The power cable of a servo motor is plugged in through a window in the housing's flat side. Design the cover over that window, which also carries the cable's entry. 10,000 a year.

Origin: the window's middle, on the housing's face. x runs across the motor, y along it, height outward.
- Window 15 (x) by 22 (y). The earth screw stands at x = 10.7; its lug and head are 5.6 mm across.
- The face is flat for 38.4 mm in x. It has blind M2.5 threads, 4.7 deep, at (±16, ±10.5).
- Plugs stand 3 mm out of the face. From the plugs and the lug, six cores, up to 1.9 mm thick, bend together into a 7.5 mm cable.
- On top sit a rubber grommet, 13 mm across its foot, and a clamp with two 2.5 x 12 tapping screws at y = ±16. The clamp is 4 mm thick at its screws.
- Height up to 25 mm.

IP65, 60 V, 30 A peaks, air to 40 °C.

Live cores lie inside, so the box is moulded in flame-retardant PBT-GF30, which also spares an insulating liner.

A round room suits a round seal. Its 27.6 mm bore encloses the window's corners, 12 mm from the middle, and the earth screw's head, which reaches 13.5 mm. Around it a groove 1.15 mm deep squeezes a 1.5 mm O-ring by 23 %. The four fixing screws pass outside the ring, so they need no seals of their own.

The box is 16.2 mm high with 2.2 mm walls. That leaves 11 mm between the plugs and the ceiling for the cores to bend. An 8 mm hole lets the cable through.

The foot is 38 x 39 mm and 4 mm thick, and stays on the flat. Two bosses on the drum's rim have blind pilot holes of 2.1 mm, 12 deep, for the clamp's tapping screws. They end in solid plastic, so no water gets in along the threads.

The model, in CadQuery:

```python
"""Terminal box. A drum on a foot, sealed to the housing by an O-ring; its top carries the power cable's grommet and clamp."""

from math import radians, sqrt, tan
import cadquery as cq

DRAFT = 1
EXIT_HOLE = 8
POWER_PITCH = 32
CLAMP_THREAD = (2.5, 4.7, 5.4)  # size, thread depth, drill depth
CLAMP_T = 4
BOX_FOOT, BOX_FOOT_R, BOX_SCREW_GRID = (38, 39), 6, (32, 21)
BOX_BORE, BOX_WALL, BOX_H = 27.6, 2.2, 16.2
BOX_BOSS_D, BOX_PILOT, BOX_PILOT_DEPTH = 6.2, 2.1, 12
BOX_RING, BOX_GROOVE = (30, 1.5), (2, 1.15)  # O-ring: bore, cord; its groove: width, depth
CLEAR = {2: 2.4, 2.5: 2.9, 3: 3.4}


def section(corners):
    """A solid revolved about Z, from corners (radius, z)."""
    return cq.Workplane("XZ").polyline(corners).close().revolve(360, (0, 0, 0), (0, 1, 0))


def rise(height, angle):
    return height * tan(radians(angle))


bore, ceiling, ring = BOX_BORE / 2, BOX_H - BOX_WALL, sum(BOX_RING) / 2
(width, depth), hole = BOX_GROOVE, CLEAR[CLAMP_THREAD[0]] / 2
outer, boss, boss_y = bore + BOX_WALL, BOX_BOSS_D / 2, POWER_PITCH / 2
joint_y = sqrt(outer**2 - boss**2)  # where the bosses' sides meet the drum

foot = (
    cq.Workplane("XY")
    .placeSketch(cq.Sketch().rect(*BOX_FOOT).vertices().fillet(BOX_FOOT_R))
    .extrude(CLAMP_T, taper=DRAFT)
)
drum = (
    cq.Workplane("XY", origin=(0, 0, CLAMP_T))
    .moveTo(boss, -joint_y)
    .threePointArc((outer, 0), (boss, joint_y))
    .lineTo(boss, boss_y)
    .threePointArc((0, boss_y + boss), (-boss, boss_y))
    .lineTo(-boss, joint_y)
    .threePointArc((-outer, 0), (-boss, -joint_y))
    .lineTo(-boss, -boss_y)
    .threePointArc((0, -boss_y - boss), (boss, -boss_y))
    .close()
    .extrude(BOX_H - CLAMP_T, taper=DRAFT)
)
cavity = section([
    (0, 0),
    (bore, 0),
    (bore - rise(ceiling, DRAFT), ceiling),
    (EXIT_HOLE / 2, ceiling),
    (EXIT_HOLE / 2 + 0.05, BOX_H),
    (0, BOX_H),
]).edges(cq.selectors.RadiusNthSelector(-2)).fillet(1)
groove = section([
    (ring - width / 2 - 0.03, 0),
    (ring + width / 2 + 0.03, 0),
    (ring + width / 2, depth),
    (ring - width / 2, depth),
])
screws = (
    cq.Workplane("XY")
    .rarray(*BOX_SCREW_GRID, 2, 2)
    .eachpoint(cq.Solid.makeCone(hole, hole + rise(CLAMP_T, DRAFT), CLAMP_T))
)
pilots = (
    cq.Workplane("XY", origin=(0, 0, BOX_H - BOX_PILOT_DEPTH))
    .pushPoints([(0, -boss_y), (0, boss_y)])
    .eachpoint(cq.Solid.makeCone(BOX_PILOT / 2 - rise(BOX_PILOT_DEPTH, DRAFT / 2), BOX_PILOT / 2, BOX_PILOT_DEPTH))
)

result = foot.union(drum).cut(cavity).cut(groove).cut(screws).cut(pilots)
```
